- Gives motor cables a support to be tied to where they cross an open bay near the floor of a machine table.
- Datum: middle of the bay, level with the tops of two parallel steel sills. Each sill is 60 mm wide; their centrelines lie 270 mm to either side.
- Cable ties go round it at several places, up to 140 mm from the datum.
- Load: about 20 N of cable, fixed for life.
- Cables must not chafe, and the next bay's sill tops should stay free.
- Indoor air, some dust.
- 180 a year.

Cable ties need something to go round, not holes, so a plain flat bar is enough. At 25 × 4 mm it is wide enough to keep a bundle from rolling and thin enough for a tie to close round.

The clear span is 480 mm. With 20 N in the middle the bar sags under 2 mm and sees 36 MPa, which S235 carries easily. A tray or channel would need bending and gain nothing here.

The bar is sawn to 540 mm, so each end lies on half a sill. That gives 30 mm of length for a weld and leaves the other half of the sill clear. It is painted with the frame, which covers the sawn edges.

The model, in build123d:

```python
"""Table cable bar."""

from build123d import *

PRESS_X = 2180  # where press and tables meet
TUBE = 60
BAY = 1380
POST_X = (PRESS_X + TUBE / 2, *(2750 + k * BAY for k in range(3)))
CABLE_BAR = (25, 4)


def block(x, y, z, mode=Mode.ADD):
    """A box between pairs of coordinates; a single number is a width about zero."""
    spans = [sorted(v) if isinstance(v, tuple) else (-v / 2, v / 2) for v in (x, y, z)]
    with Locations(tuple(low for low, _ in spans)):
        Box(*(high - low for low, high in spans), align=Align.MIN, mode=mode)


def cable_bar(length):
    block(length, CABLE_BAR[0], (0, CABLE_BAR[1]))


with BuildPart() as p:
    cable_bar(POST_X[1] - POST_X[0])

result = p.part
```
